A twin-rod air cylinder lowers this bar with a soft gripping finger at each end, and the fingers must be adjustable from 101 to 121 mm from the cylinder's axis. The cylinder's end plate, 62 mm across the bar and 23 mm along it, bears on the top with M5 threads 23 mm either side of the axis; each finger's housing bears from below with a rounded key 12.8 mm wide, 20 mm long and 2 mm high, and a 10 mm hollow screw passes up through the key to a clamp block. Suction-cup holders limit the bar to 19 mm from its centre line on one side, beyond 50 mm from the axis, the next station limits it to 148 mm from the axis, each finger may be pushed up with 220 N or one alone with 440 N, and 150 are needed a year.

Bending from a blocked finger decides the section. I mill the bar from 6061-T6 flat, 276 × 36 × 6 mm, widened in the middle to the end plate's 62 × 23 mm.

Where the 36 mm width begins, 220 N acts about 104 mm away. That is 22.9 N·m on 216 mm³, or 106 MPa. A single finger taking 440 N doubles it to 212 MPa, against a yield of 276 MPa.

Each end has a slot 13 mm wide and 40 mm long, centred at 111 mm. The 20 mm key can slide 20 mm in it, which gives the range asked, and 0.2 mm of side play keeps the finger square. The slot leaves 7 mm of metal at the bar's end. The 5 mm corner radii suit the cutter and ease the step at the wide middle.

The model, in CadQuery:

```python
"""Carrier."""

import cadquery as cq

EDGE = 0.5  # chamfer on milled edges
CLEAR = {3: 3.4, 4: 4.5, 5: 5.5, 6: 6.6, 8: 9, 10: 10.5}
YOKE = (62, 23, 10)
YOKE_SCREW_X = 23
CARRIER_W, CARRIER_L, CARRIER_T, CARRIER_R = 36, 276, 6, 5
CARRIER_SLOT, CARRIER_SLOT_Y = (40, 13), 111  # each finger sets over 20 mm
SIDES = (-1, 1)

carrier = (
    cq.Workplane("XY")
    .rect(CARRIER_W, CARRIER_L)
    .extrude(CARRIER_T)
    .union(cq.Workplane("XY").rect(*YOKE[:2]).extrude(CARRIER_T))
    .edges("|Z")
    .fillet(CARRIER_R)
    .faces(">Z")
    .workplane(origin=(0, 0, 0))
    .pushPoints([(0, s * CARRIER_SLOT_Y) for s in SIDES])
    .slot2D(*CARRIER_SLOT, angle=90)
    .cutThruAll()
    .faces("<Z or >Z")
    .edges()
    .chamfer(EDGE)
    .faces(">Z")
    .workplane(origin=(0, 0, 0))
    .pushPoints([(s * YOKE_SCREW_X, 0) for s in SIDES])
    .hole(CLEAR[5])
)

result = carrier
```
